- Air leaves a dark measuring chamber through an opening in its deck. This part lets the air out but keeps light that comes up the opening from shining on the detector lenses.
- Datum: centre of the opening, on the deck; x toward the lenses, z up. The opening is 12 mm in x and 60 mm in y.
- Lenses: x = 219, y = -20 to 43, 27 mm above the deck.
- Chamber walls: end wall at x = -12, side walls at y = -67 and 111.
- Deck threads: M3 at x = 23, y = ±30.
- Room: a rail carriage reaches y = 53, and a drawer passes 30 mm above the deck from x = 24 on.
- Air flow: about 0.7 L/s at up to 45 °C. No other load.
- One a reader, 800 a year.

No straight ray from the opening may reach the lenses, yet the air needs a free way out. A 1 mm strip of 5052 aluminium, laser-cut and bent twice, does both: a foot, an upright between opening and lenses, and a roof back over the opening. Black anodising absorbs much of the light that strikes it.

The roof's underside is 11 mm above the deck, and its edge stops 1 mm from the end wall. Air enters at the two open ends, through 2 × 27.5 × 11 = 605 mm². At 0.7 L/s that is about 1.2 m/s.

The shield is 90 mm wide, 15 mm more than the opening at each end. The ray that slips past an end most nearly toward the lenses starts at the opening's far corner and gains 21.5 mm in x for every 15 mm in y. It meets the rear side wall at about x = 110, half way to the lenses.

Two M3 screws through the foot hold it.

The part in build123d (millimetres):

```python
"""Outlet shield.

Origin on the deck, in the middle of the upright's thickness: x = 16, y = 0 from the opening's centre.
DUCT_Y, SHIELD_X and SHIELD_SCREWS are places in the whole reader; only their differences shape the part.
"""

from math import radians, tan
from build123d import *

DUCT_Y = 115
SHIELD_X, SHIELD_SCREWS = 68, [(75, DUCT_Y - 30), (75, DUCT_Y + 30)]
LOW = (Align.CENTER, Align.CENTER, Align.MIN)
CUT = Mode.SUBTRACT


def span(size, middle=0):
    return middle - size / 2, middle + size / 2


def pegs(places, d, zs, plane=Plane.XY, draft=0, mode=Mode.ADD):
    """Round pegs along the plane's normal; with draft they widen from the first z to the second."""
    far = d / 2 + abs(zs[1] - zs[0]) * tan(radians(draft))
    radii = (d / 2, far) if zs[1] > zs[0] else (far, d / 2)
    with Locations(*[plane.location * Pos(x, y, min(zs)) for x, y in places]):
        if draft:
            Cone(*radii, abs(zs[1] - zs[0]), align=LOW, mode=mode)
        else:
            Cylinder(d / 2, abs(zs[1] - zs[0]), align=LOW, mode=mode)


def holes(places, d, zs, plane=Plane.XY, draft=0):
    pegs(places, d, zs, plane, draft, CUT)


def strip(line, t, plane, zs, r=None):
    """Sheet of thickness t bent along its middle line, with inner radius r (t if left out)."""
    with BuildSketch(plane.offset(zs[0])) as section:
        with BuildLine():
            FilletPolyline(*line, radius=(r or t) + t / 2)
        trace(line_width=t)
    extrude(section.sketch, zs[1] - zs[0], dir=plane.z_dir)


def shifted(places, by):
    return [(x + by[0], y + by[1]) for x, y in places]


with BuildPart() as shield:
    strip([(12, 0.5), (0, 0.5), (0, 11.5), (-27, 11.5)], 1, Plane.XZ, span(90))
    holes(shifted(SHIELD_SCREWS, (-SHIELD_X, -DUCT_Y)), 3.4, (0, 1))

result = shield.part
```
